In the fast stage of a small gearbox that works beside people, three of these gears run between a 17-tooth sun (profile shift 0.36) and a fixed 46-tooth ring (shift 0.2), all module 0.5 and 20°. Each turns at up to 4,000 rpm on a hardened pin of 2.005 mm diameter, 8.0 mm from the gearbox's axis and standing 3.4 mm out of the carrier, in a space 3.65 to 3.75 mm wide between a loose steel washer and the carrier. A stalled motor puts 12 N on each tooth contact and so 24 N on the pin; grease is packed for life, whine must be low, and 300,000 gears are needed a year.

Low noise at this speed and a light load point to plastic. Acetal runs well on a hard pin and moulds cheaply in these numbers.

The ring and orbit fix the tooth count: 46 - 2 x 8.0 / 0.5 = 14. A profile shift of 0.2 matches the ring. The gear is 3.5 mm wide, which leaves 0.15 to 0.25 mm of end clearance. At stall the root stress is about 12 / (3.5 x 0.5) x 3 = 21 MPa, taking 3 as the form factor, which acetal can bear for short stalls.

Moulded teeth vary more than pressed ones, so they are thinned by 0.07 mm. The 2.1 mm bore has 0.095 mm of clearance on the pin for the same reason. The pin fills 3.25 mm of the bore, so its pressure at stall is 24 / (2 x 3.25) = 3.7 MPa. About 1.9 mm of material remains between bore and tooth roots.

The part in CadQuery (millimetres):

```python
"""First planet."""

import math
import cadquery as cq

MODULE = 0.5
PRESSURE = 20
THINNING = 0.03
PLANET_TEETH = (14, 17)
PLANET_SHIFT = 0.2
TIP_CUT = 0.03
PLANET_THINNING = (0.07, THINNING)  # the moulded planets need more backlash
PLANET_W = (3.5, 5)
PLANET_BORE = (2.1, 3.03)


def polar(r, degrees):
    return r * math.cos(math.radians(degrees)), r * math.sin(math.radians(degrees))


def toothed(teeth, shift, inner, outer, thinning):
    """An involute outline between two radii, with a tooth on +x."""
    base, pitch = MODULE * teeth / 2 * math.cos(math.radians(PRESSURE)), 360 / teeth
    foot = max(base, inner + 0.25 * MODULE)
    mid = 0.6 * foot + 0.4 * outer

    def half(r):  # the tooth's half angle at that radius
        a, b = math.radians(PRESSURE), math.acos(base / r)
        return math.degrees((math.pi / 2 + 2 * shift * math.tan(a) - thinning / MODULE) / teeth + math.tan(a) - a - math.tan(b) + b)

    outline = cq.Workplane("XY").moveTo(*polar(foot, -half(foot)))
    for middle in (k * pitch for k in range(teeth)):
        outline = (
            outline
            .threePointArc(polar(mid, middle - half(mid)), polar(outer, middle - half(outer)))
            .threePointArc(polar(outer, middle), polar(outer, middle + half(outer)))
            .threePointArc(polar(mid, middle + half(mid)), polar(foot, middle + half(foot)))
            .threePointArc(polar(inner, middle + pitch / 2), polar(foot, middle + pitch - half(foot)))
        )
    return outline.close()


def gear(teeth, shift, thinning=THINNING):
    r = MODULE * (teeth / 2 + shift)
    return toothed(teeth, shift, r - 1.25 * MODULE, r + MODULE - TIP_CUT, thinning)


def planet_teeth(stage):
    return gear(PLANET_TEETH[stage], PLANET_SHIFT, PLANET_THINNING[stage])


stage = 0
stock = 0

result = (
    planet_teeth(stage)
    .extrude(PLANET_W[stage])
    .faces(">Z")
    .workplane(origin=(0, 0, 0))
    .hole(PLANET_BORE[stage] - stock)
)
```
